- Two of these lie under a welding robot's foot, front and rear, when it stands on bare concrete. 6,000 a year.
- Datum: the middle of the bar's top face.
- The foot above is 300 mm wide and covers all but the rim of the bar. Its M16 x 45 bolts come down 130 mm to each side and use 18 mm of their length in the foot.
- Two 8 mm pins, 20 mm long, locate the foot on the front bar, 92 mm to each side. Half of each stands in the bar.
- Two M16 anchors hold the bar to the floor. Their heads are 24 across and 16 high, and may not stand above the top face.
- The robot tilts with up to 1,500 N m in any direction. The two bars are 260 mm apart.
- Dry shop floor with welding dust.

The bar must take two threads and hide two anchor heads, so its height comes from the bolts. The foot's bolts reach 45 − 18 = 27 mm down. A 30 mm bar, tapped right through, keeps them 3 mm off the concrete.

The anchors sit 62 mm to each side, under the foot, which keeps the bar to 310 mm. Counterbores 26 across and 17 deep sink the heads by 1 mm and leave 13 mm of steel beneath them. In a sideways tilt the two anchors on the lifted side, one in each bar, pull about 1,500 / (2 × 0.124) = 6 kN each.

Bright flat bar of S235, 50 × 30 mm, already has the section, so it is sawn, drilled, counterbored, tapped and reamed. Both bars get the pin holes, so front and rear are the same piece. The top and bottom edges are chamfered 0.4 mm for the hands that place it. The four upright edges at the sawn ends get the same 0.4 mm chamfer, because the saw leaves them sharp and the same hands meet them.

CAD program (build123d, mm):

```python
"""Sole bar. The origin is the middle of its underside; the datum, the middle of the top face, lies at z = 30."""

import math
from typing import NamedTuple
from build123d import *

FRONT = (1, 0, 0)
LEFT = (0, 1, 0)
UP = (0, 0, 1)
DOWN = (0, 0, -1)
TAP_DRILL = {3: 2.5, 4: 3.3, 5: 4.2, 6: 5, 8: 6.8, 10: 8.5, 16: 14}
LEAD_IN = 0.5
EDGE_BREAK = 0.4


class Holes(NamedTuple):
    """Drilled holes whose mouths look along out. With thread, d is tapped that deep; sink is a counterbore (d, depth); pointed ones end in a cone."""
    out: tuple
    spots: list
    d: float
    depth: float
    thread: float = 0
    sink: tuple = (0, 0)
    pointed: bool = False


class Seat(NamedTuple):
    """A stepped bore, (d, depth) from the face at; that face is spot-faced (d, height of what is cleared above it)."""
    out: tuple
    at: tuple
    steps: list
    spot: tuple = ()


class Flat(NamedTuple):
    """A milled face: its middle, its size and the stock on it."""
    out: tuple
    at: tuple
    size: tuple
    stock: float = 6


class Rebate(NamedTuple):
    """A step round a face for a cover's gasket. The cover's bosses sit on the face, and so set the squeeze."""
    out: tuple
    at: tuple
    corners: list


class Rim(NamedTuple):
    """The broken edge of a milled face: round its corners, or on a circle of d from one angle to another. tip: how deep the chamfer mill's point runs."""
    out: tuple
    at: tuple
    corners: list = []
    d: float = 0
    arc: tuple = (0, 360)
    tip: float = 1.5


class Notch(NamedTuple):
    """A round-ended slot in a face that looks along out; it runs from at toward an edge."""
    out: tuple
    at: tuple
    toward: tuple
    length: float
    depth: float = 5
    width: float = 5


def facing(at, out):
    return Plane(origin=at, x_dir=LEFT if out[0] else FRONT, z_dir=out)


def square_rim(out, at, wide, high):
    return Rim(out, at, [(x * wide / 2, y * high / 2, 1) for x, y in ((-1, -1), (1, -1), (1, 1), (-1, 1))])


SOLE_BAR = (50, 310, 30)
SOLE_HIGH = SOLE_BAR[2]
FOAM_GAP = 1
RIM_GASKET = 3
ANCHOR_SQUARE = 260
FOOT_DOWEL = 92
SOLE_DOWELS = [(0, k * FOOT_DOWEL, SOLE_HIGH) for k in (-1, 1)]  # a round pin and a diamond pin
SOLE_CUTS = {  # the site's M16 floor anchors hold each bar down
    "foot threads": Holes(UP, [(0, k * ANCHOR_SQUARE / 2, SOLE_HIGH) for k in (-1, 1)], 16, SOLE_HIGH + 6, SOLE_HIGH + 4),
    "floor anchors": Holes(UP, [(0, k * 62, SOLE_HIGH) for k in (-1, 1)], 18, SOLE_HIGH, sink=(26, 17)),
    "dowel holes": Holes(UP, SOLE_DOWELS, 8, 11),
    "top edge": square_rim(UP, (0, 0, SOLE_HIGH), *SOLE_BAR[:2]),
    "bottom edge": square_rim(DOWN, (0, 0, 0), *SOLE_BAR[:2]),
}


def outline(corners):
    """A face within straight edges; a third number rounds that corner."""
    face = Face(Wire.make_polygon([(*c[:2], 0) for c in corners]))
    for x, y, radius in (c for c in corners if len(c) == 3):
        face = face.fillet_2d(radius, [face.vertices().sort_by_distance((x, y, 0))[0]])
    return face if face.normal_at().Z > 0 else -face


def inset(corners, width):
    """Rounded corners, moved so that the outline runs width further in."""
    points = [Vector(c[:2]) for c in corners]
    runs = [(b - a).normalized() for a, b in zip(points, points[1:] + points[:1])]
    turn = math.copysign(1, sum(runs[k - 1].cross(run).Z for k, run in enumerate(runs)))
    moved = []
    for k, (x, y, radius) in enumerate(corners):
        a, b = runs[k - 1], runs[k]
        shift = Vector(0, 0, turn).cross(a + b) * (width / (1 + a.dot(b)))
        moved.append((x + shift.X, y + shift.Y, radius - width * math.copysign(1, turn * a.cross(b).Z)))
    return moved


def slot(d, travel, x, y):
    a, b, r = x - travel / 2, x + travel / 2, d / 2
    return Face(Wire([Edge.make_line((a, y - r), (b, y - r)), Edge.make_three_point_arc((b, y - r), (b + r, y), (b, y + r)),
                      Edge.make_line((b, y + r), (a, y + r)), Edge.make_three_point_arc((a, y + r), (a - r, y), (a, y - r))]))


def pierced(face, *openings):
    return face.cut(*openings).faces()[0]


def turned(profile, at=(0, 0, 0), out=UP, mode=Mode.ADD):
    """Revolves (r, z) corners about the line through at."""
    plane = facing(at, out)
    revolve(Plane(plane.origin, plane.x_dir, -plane.y_dir) * outline(profile), Axis(at, out), mode=mode)


def slab(face, z0, z1, plane=Plane.XY, mode=Mode.ADD):
    extrude(plane.offset(z0) * face, z1 - z0, dir=plane.z_dir, mode=mode)


def drafted(face, height, edge=0.0, draft=1.5):
    """A boss on the XY plane that narrows as it rises (or sinks), with a rounded top edge."""
    solid = Solid.extrude(face, (0, 0, height))
    walls = [f for f in solid.faces() if abs(f.normal_at().Z) < 0.5]
    solid = solid.draft(walls, Plane.XY, draft if height > 0 else -draft)
    return solid.fillet(edge, solid.faces().sort_by(Axis.Z)[-1 if height > 0 else 0].edges()) if edge else solid


def break_edge(rim):
    """Takes a 45 degree chamfer off the rim of a face."""
    plane, beyond = facing(rim.at, rim.out), rim.tip - EDGE_BREAK
    if rim.corners:
        floor = outline(inset(rim.corners, -beyond))
        chip = Solid.extrude(floor, (0, 0, rim.tip)).cut(drafted(floor, rim.tip, draft=45))
        add(plane.offset(-rim.tip) * chip, mode=Mode.SUBTRACT)
    else:
        r, (start, stop) = rim.d / 2, rim.arc
        chip = Rot(0, 0, start) * (Plane.XZ * outline([(r - EDGE_BREAK, 0), (r + beyond, -rim.tip), (r + beyond, 0)]))
        revolve(plane * chip, Axis(rim.at, rim.out), stop - start, mode=Mode.SUBTRACT)


def machine(*cuts):
    """Takes milled faces, seats and holes out of the part being built."""
    for cut in cuts:
        if isinstance(cut, Flat):
            with Locations(facing(cut.at, cut.out)):
                Box(*cut.size, cut.stock, align=(Align.CENTER, Align.CENTER, Align.MIN), mode=Mode.SUBTRACT)
        elif isinstance(cut, Rebate):
            slab(pierced(*(outline(inset(cut.corners, width)) for width in (-8.5, RIM_GASKET + 0.2))), -FOAM_GAP, 1, facing(cut.at, cut.out), Mode.SUBTRACT)
        elif isinstance(cut, Rim):
            break_edge(cut)
        elif isinstance(cut, Notch):
            slab(slot(cut.width, cut.length, cut.length / 2, 0), -cut.depth, 0, Plane(cut.at, cut.toward, cut.out), Mode.SUBTRACT)
        elif isinstance(cut, Seat):
            profile, top = [(0, cut.spot[1]), (cut.spot[0] / 2, cut.spot[1]), (cut.spot[0] / 2, 0)] if cut.spot else [(0, 0)], 0
            for k, (d, depth) in enumerate(cut.steps):
                profile += [(d / 2 + LEAD_IN, -top), (d / 2, -top - LEAD_IN)] if has_lead_in(cut, k) else [(d / 2, -top)]
                profile, top = profile + [(d / 2, -depth)], depth
            turned(profile + [(0, -top)], cut.at, cut.out, Mode.SUBTRACT)
        else:
            steps = [cut.sink] * bool(cut.sink[0]) + ([(cut.d, cut.thread), (TAP_DRILL[cut.d], cut.depth)] if cut.thread else [(cut.d, cut.depth)])
            tops = [0] + [depth for _, depth in steps]
            profile = [(0, 0), *(p for (d, depth), top in zip(steps, tops) for p in ((d / 2, -top), (d / 2, -depth))), (0, -cut.depth - 0.3 * steps[-1][0] * cut.pointed)]
            drill = Solid.revolve(Plane.XZ * outline(profile), 360, Axis.Z)
            add([facing(spot, cut.out).location * drill for spot in cut.spots], mode=Mode.SUBTRACT)


def has_lead_in(seat, step):
    """A step is chamfered if the shoulder above it is wide enough."""
    return step == 0 or seat.steps[step - 1][0] - seat.steps[step][0] >= 7


with BuildPart() as bar:
    Box(*SOLE_BAR, align=(Align.CENTER, Align.CENTER, Align.MIN))
    chamfer(bar.edges().filter_by(Axis.Z), EDGE_BREAK)  # the upright edges at the sawn ends
    machine(*SOLE_CUTS.values())

result = bar.part
```
